A tracked demolition robot stands on two leg beams joined by a hollow spine. This part is one upright side of that spine; 80 are needed a year.

Datum: the slew axis at floor level, y rearward, z up.

- The ends butt against the beams at y = −1,325 and y = 1,255. The beams' undersides are at z = 358.
- A 20 mm top plate, 400 wide, lies on it at z = 585. A 10 mm floor, 370 wide, fits between the two sides and follows their lower edge.
- Two cross tubes, 200 × 120 × 10 with 20 mm corners, pass through at y = ±330, z = 380.
- Two 20 mm hoses and one of 12 mm pass through near y = 620, z = 480.
- Nothing may hang below z = 270.
- A beam can push up with 60 kN, 55 mm beyond the end, on both sides together, or twist the spine with 36 kN m.
- Wet, dusty, knocked by rubble.

The spine is bent by the legs, and twisted when the arm works sideways, so this plate has to be a wall of a closed box.

It is laser-cut from 15 mm S355 and welded in. The lower edge runs at z = 300 between y = ±800, for a depth of 285 mm, and rises to 358 at the ends to meet the beams' undersides. At y = −800 the bending is 60 kN × 0.58 m = 35 kN m. Even the two sides alone would carry that at 86 MPa. The twist puts about 13 MPa of shear in the plate at its shallow ends: 36 × 10⁶ / (2 × 385 × 232 × 15).

The tube windows are 200.4 × 120.4 with 20 mm corners, which leaves 0.2 mm a side round a tube of nominal size. That is too tight: hollow section is sold to within about 1%, so a tube may measure 202 × 121.2, up to 1.6 mm more than its window, and not go in. Before the plate is cut, the windows must be opened to 203 × 123, a gap of 1.5 mm a side that the weld all round still closes. They weaken the plate where bending is highest, and there the floor and top plate take most of the load. One 90 mm hole passes all three hoses.

The part in CadQuery (millimetres):

```python
"""Chassis side, drawn flat: x here is the brief's y, y is its z, and the thickness runs along z."""

import cadquery as cq

SLIP = 0.4
SPINE_T = 15
SPINE_Z = (300, 585)
SPINE_HOSE = (620, 480, 90)
CROSS_Y, CROSS_Z, CROSS_TUBE = 330, 380, (200, 120, 10)
BEAM_Y, BEAM_GAP, BEAM_T, BEAM_FLOOR = (-1380, 1310), 35, 20, 358

SPINE_Y = (BEAM_Y[0] + BEAM_GAP + BEAM_T, BEAM_Y[1] - BEAM_GAP - BEAM_T)
SPINE_KINK = 800
SPINE_FOOT = [(SPINE_Y[0], BEAM_FLOOR), (-SPINE_KINK, SPINE_Z[0]), (SPINE_KINK, SPINE_Z[0]), (SPINE_Y[1], BEAM_FLOOR)]

(y0, y1), top, (w, h, wall) = SPINE_Y, SPINE_Z[1], CROSS_TUBE
tubes = (
    cq.Workplane("XY")
    .pushPoints([(-CROSS_Y, CROSS_Z), (CROSS_Y, CROSS_Z)])
    .rect(w + SLIP, h + SLIP)
    .extrude(SPINE_T)
    .edges("|Z")
    .fillet(2 * wall)
)

result = (
    cq.Workplane("XY")
    .polyline([*SPINE_FOOT, (y1, top), (y0, top)])
    .close()
    .moveTo(*SPINE_HOSE[:2])
    .circle(SPINE_HOSE[2] / 2)
    .extrude(SPINE_T)
    .cut(tubes)
)
```
